One pin joins a wall box to its swinging cover through fourteen plastic knuckles in a row. Measured from the outer face of the first knuckle, they are each 20.6 mm long at 21 mm pitch and end at 293.6 mm; all are bored 3.2 mm, with each bore open to one side in its middle third and to the opposite side in its end thirds; the first is fixed to the box and countersunk at its mouth, and after it moving and fixed ones alternate. The pin is pushed in by hand tool from the first knuckle at final assembly, must not stand out at either end or creep out in years of use, and must let the cover turn freely in damp basements; 20,000 are needed a year.

If the pin were tight all the way, it would have to be driven through fourteen bores and would drag on the cover. So it slips through them, 3 mm in 3.2 mm, and only its last 12 mm holds. That tail is upset and knurled to 3.4 mm and bites into the first knuckle, which is fixed, so the cover never turns on the tight part. The tail lies about 6 mm in that knuckle's end third and 6 mm in its middle third, so the half-open bore grips it from both sides.

It is 292 mm long, which leaves 1.6 mm in all between the outer faces of the row.

The front end tapers to 1.6 mm over its last 1.4 mm and finds each next bore even when the knuckles are slightly out of line.

I take stainless steel 304 wire because of the damp. A header cuts it to length and forms the tail, with no turning.

The model, in OpenSCAD:

```openscad
// Hinge pin, standing on its tail: z = 0 is the tail's end, which sits 0.8 mm inside the first knuckle's outer face.

$fn = 96;

PIN = 3;
PIN_TAIL = 3.4;
PIN_POINT = 0.7;
HINGE_PIN = [292, 12];

module pin_profile(length, tail) {
    r = PIN / 2;
    thick = PIN_TAIL / 2;
    polygon([
        [0, 0],
        [thick - 0.2, 0],
        [thick, 0.2],
        [thick, tail],
        [r, tail + 0.5],
        [r, length - 2 * PIN_POINT],
        [r - PIN_POINT, length],
        [0, length]
    ]);
}

module hinge_pin(size) {
    rotate_extrude()
        pin_profile(size[0], size[1]);
}

hinge_pin(HINGE_PIN);
```
